Top half of the housing of a robot's forearm; it keeps dust and fingers from a belt drive and electronics. Datum: the wrist axis is z, the seam with the lower half is z = 0, and x runs toward the elbow.

- Fork plates inside: 81.8 mm wide, round at the front about the wrist axis.
- At x = 161.5 it meets an end wall 86 mm wide, 88 mm high over both halves, edges R8, and should run flush with it.
- M2.5 threads at y = ±41, z = 6.25, x = 32 and 136.
- The wrist swings in a gap that reaches z = 21 and back to x = 26.
- Belt pulleys: 20 mm across at (0, 0) and 11 mm at (55.6, 21.9), tops at z = 49.6. Away from the belt, everything stays below z = 41.6.
- Removable for service. 20 a year.

Only the belt needs more than 42 mm of inside height. I keep the roof at z = 44 and raise an 8 mm bulge along the belt's slanting line.

The bulge narrows from R14.5 at the large pulley to R10 at the small one. Inside it leaves 1.2 mm beside the pulleys' flanges and 0.6 mm above them. Its roof is 1.8 mm thick.

The shell is milled from solid 6061-T6, bulge included, because 20 a year would not pay for a mould. Walls are 2 mm. That takes the 1.55 mm deep head of a countersunk M2.5 screw, so the sides stay smooth. The roof's inside edge has R5 and its outside edge R8, to match the end wall.

The front is cut away up to z = 21 for the wrist. The lower edge stops 0.1 mm above the seam plane, so the shells never hold each other off the frame.

The model, in CadQuery:

```python
"""Upper shell. With the slanted bulge over the wrist's belt."""

from math import sqrt
import cadquery as cq

CLEAR = {1.6: 1.8, 2: 2.4, 2.5: 2.9, 3: 3.4, 4: 4.5, 5: 5.5, 6: 6.6}
SUNK = 2.24  # ISO 10642 head, in diameters
SEAM = 0.2  # between half shells
SHELL_SCREW, SHELL_PAIR = 2.5, 6.25  # the pairs of screws beside a seam
INNER_CORNER = 5
FOREARM, FORE_WIDTH, FORE_HEIGHT, FORE_EDGE = 169.5, 86, 88, 8
BULKHEAD = 8
FORK_GAP, FORK_ROOT = 42, 26
FORE_WALL = 2
BULGE_WALL = 1.8
BRIDGE = 12
FORE_INNER = FORE_WIDTH / 2 - FORE_WALL
SHELL_LENGTH = FOREARM - BULKHEAD
FORE_SCREWS = (FORK_ROOT + BRIDGE / 2, 136)
BELT_CENTRES, BELT_ANGLE = 59.8, 21.5
BULGE, BULGE_RADII, BULGE_EDGE, BULGE_FOOT = 8, (14.5, 10), 5, 2


def belt_line(radii, low, high):
    r0, r1 = radii
    s = (r0 - r1) / BELT_CENTRES
    c = sqrt(1 - s**2)
    return (
        cq.Workplane("XY", origin=(0, 0, low))
        .transformed(rotate=(0, 0, BELT_ANGLE))
        .moveTo(r0 * s, -r0 * c)
        .lineTo(BELT_CENTRES + r1 * s, -r1 * c)
        .threePointArc((BELT_CENTRES + r1, 0), (BELT_CENTRES + r1 * s, r1 * c))
        .lineTo(r0 * s, r0 * c)
        .threePointArc((-r0, 0), (r0 * s, -r0 * c))
        .close()
        .extrude(high - low)
    )


def fore_body(radius, end, low, high, edge):
    return (
        cq.Workplane("XY", origin=(0, 0, low))
        .moveTo(0, -radius)
        .lineTo(end, -radius)
        .lineTo(end, radius)
        .lineTo(0, radius)
        .threePointArc((-radius, 0), (0, -radius))
        .close()
        .extrude(high - low)
        .faces(">Z")
        .edges("not >X")
        .fillet(edge)
    )


def fore_shell():
    """z = 0 is the seam, and z runs outward."""
    top, ceiling = FORE_HEIGHT / 2, FORE_HEIGHT / 2 - FORE_WALL
    room = fore_body(FORE_INNER, FOREARM, 0, ceiling, INNER_CORNER)
    fork = cq.Workplane("XY").box(100, 100, FORK_GAP / 2, centered=(True, True, False))
    shell = (
        fore_body(FORE_WIDTH / 2, SHELL_LENGTH, SEAM / 2, top, FORE_EDGE)
        .cut(room)
        .cut(fork.translate((FORK_ROOT - 50, 0, 0)))
    )
    for s in (-1, 1):
        side = cq.Plane(origin=(0, s * FORE_WIDTH / 2, SHELL_PAIR), xDir=(1, 0, 0), normal=(0, s, 0))
        shell = (
            shell.copyWorkplane(cq.Workplane(side))
            .pushPoints([(x, 0) for x in FORE_SCREWS])
            .cskHole(CLEAR[SHELL_SCREW], SUNK * SHELL_SCREW, 90, depth=FORE_WALL)
        )
    return shell


top = FORE_HEIGHT / 2
shell = (
    fore_shell()
    .union(belt_line(BULGE_RADII, top, top + BULGE))
    .faces(">Z")
    .edges()
    .fillet(BULGE_EDGE)
)
foot = shell.faces("|Z").faces(">Z[-2]").val().innerWires()[0]
shell = shell.newObject(foot.Edges()).fillet(BULGE_FOOT)
shell = shell.cut(belt_line([r - 3.3 for r in BULGE_RADII], top - FORE_WALL, top + BULGE - BULGE_WALL))

result = shell
```
